The last joint of a robot arm carries a tool flange, shaped as a closed sleeve. We need the piece inside that ties the two together and leaves room for an electric socket. Zero is the joint's output face, positive toward the tool.

Joint: 44 mm pilot, 2.5 high. On a 32 mm circle are twelve even places: a 4 mm pin hole at 0°, for the head of a diamond pin whose 3 mm shank is pressed into the new piece, and M4 threads at the rest. Fixed parts reach -4. Eight thin cores come out of the middle.

Flange: bore 81 mm, shoulder at +8 with a 40 mm recess in its middle up to +10.3 for screw heads and cores, and six radial M4 screws at +3, at 30°, 90° and so on. At 180° it carries the socket, also at +3. The socket's plug, 6.5 mm across, reaches in to 29.5 mm from the axis. The flange must slide on and off with socket fitted and plug in.

70 Nm peak; 200 a year.

The plug decides the shape. It travels with the flange, so its room must be open toward the tool, not a hole from the side. I mill a slot 10 mm wide from the tool's face out through the rim at 180°, and from its inner end a 6 mm slot to the middle for the cores. That narrower slot crosses one screw place, which stays empty.

Ten M4 are left. At about 4.1 kN each they hold 10 x 4,100 x 0.15 x 0.016 = 98 Nm by friction, still above 70.

The rest is a turned 6061 disc, 80.96 mm across for the 81 mm bore, from -2.5 to +8. Pilot recess and rim are cut in one chucking, so the tool runs true to the joint. The web under the screws is 6 mm, with a 22 mm hole in the middle. Six blind M4 threads in the rim, 9.5 mm long, take the flange's screws.

The part in CadQuery (millimetres):

```python
"""Tool hub. Its slot is open toward the flange, which so slides on with its socket fitted and plugged.
Here z = 0 is the mouth of the joint's housing; the output face, the brief's zero, is at z = 17."""

import math
import cadquery as cq

OUTPUT_PLACES = 12
DOWEL_TIGHT = 0.02                                        # a dowel's hole under size
FIT = 0.04
PIN_SHANK = 3

OUTPUT, OUTPUT_CIRCLE, OUTPUT_BOLT = 44, 32, 4
RING_H = 7
FACE = RING_H + 10                                        # the output face
PILOT = FACE - 2.5                                        # where a link's pilot recess begins
WEB = FACE + 6                                            # the link's screws bear here
WEB_HOLE = OUTPUT_CIRCLE - 2 * OUTPUT_BOLT - 2

TOOL_HUB_D, TOOL_HUB_TOP, TOOL_SCREW_Z, TOOL_THREAD = 81, 25, 20, 9.5
SOCKET_SLOTS = ((10, 29, 16.5), (6, 8, 19))               # in the tool hub, for that plug and its cores: width, inner centre, floor
TOOL_SCREW = 4
CLEAR = 4.5                                               # clearance holes, ISO 273 medium
PITCH = 0.7


def circle_points(d, count, start=0):
    return [(d / 2 * math.cos(a), d / 2 * math.sin(a)) for a in (math.radians(start + 360 * k / count) for k in range(count))]


def tap_depth(length):
    """How far the core drill's full diameter runs in a blind hole with that length of thread."""
    return length + 3 * PITCH


def blind_thread(d, size, z, length):
    """Tapped hole that runs in from a diameter along x, with the core drill's hole and point below the thread."""
    r, core = d / 2, size - PITCH
    end = r - tap_depth(length)
    return (
        cq.Workplane("XZ", origin=(0, 0, z))
        .polyline([(r, 0), (r, size / 2), (r - length, size / 2), (r - length, core / 2), (end, core / 2), (end - 0.3 * core, 0)])
        .close()
        .revolve(360, (0, 0), (1, 0))
    )


def output_seat(bolts):
    """What every driven piece has toward its joint: the pilot recess, the cable hole, the bolt holes and the press seat of its pin."""
    recess = (
        cq.Workplane("XZ")
        .polyline([
            (0, PILOT - 1), ((OUTPUT + 3) / 2, PILOT - 1), (OUTPUT / 2, PILOT + 0.5), (OUTPUT / 2, FACE),
            (WEB_HOLE / 2, FACE), (WEB_HOLE / 2, WEB + 1), (0, WEB + 1),
        ])
        .close()
        .revolve(360, (0, 0), (0, 1))
    )
    holes = cq.Workplane("XY", origin=(0, 0, FACE - 1))
    bolt_holes = holes.pushPoints(bolts).circle(CLEAR / 2).extrude(WEB - FACE + 2)
    pin_hole = holes.center(OUTPUT_CIRCLE / 2, 0).circle((PIN_SHANK - DOWEL_TIGHT) / 2).extrude(WEB - FACE + 2)
    return recess.union(bolt_holes).union(pin_hole)


def make_hub(d, top, bolts):
    """A disc on a joint's output that a sleeve is screwed to from the side."""
    pocket = OUTPUT_CIRCLE + 2 * OUTPUT_BOLT + 1
    hub = (
        cq.Workplane("XY", origin=(0, 0, PILOT))
        .circle((d - FIT) / 2)
        .extrude(top - PILOT)
        .faces("<Z").edges().chamfer(0.3)
        .faces(">Z").edges().chamfer(0.8)
    )
    hub = hub.cut(cq.Workplane("XY", origin=(0, 0, WEB)).circle(pocket / 2).extrude(top - WEB))
    hub = hub.cut(output_seat(bolts))
    screw = blind_thread(d, TOOL_SCREW, TOOL_SCREW_Z, TOOL_THREAD)
    for k in range(6):
        hub = hub.cut(screw.rotate((0, 0, 0), (0, 0, 1), 30 + 60 * k))
    return hub


TOOL_HUB_BOLTS = [(x, y) for x, y in circle_points(OUTPUT_CIRCLE, OUTPUT_PLACES) if abs(y) > 1]  # the lead passes opposite the pin

hub = make_hub(TOOL_HUB_D, TOOL_HUB_TOP, TOOL_HUB_BOLTS)
for wide, inner, floor in SOCKET_SLOTS:
    hub = hub.cut(
        cq.Workplane("XY", origin=(0, 0, floor))
        .center(-inner - TOOL_HUB_D / 2, 0)
        .slot2D(TOOL_HUB_D + wide, wide)
        .extrude(TOOL_HUB_TOP - floor)
    )

result = hub
```
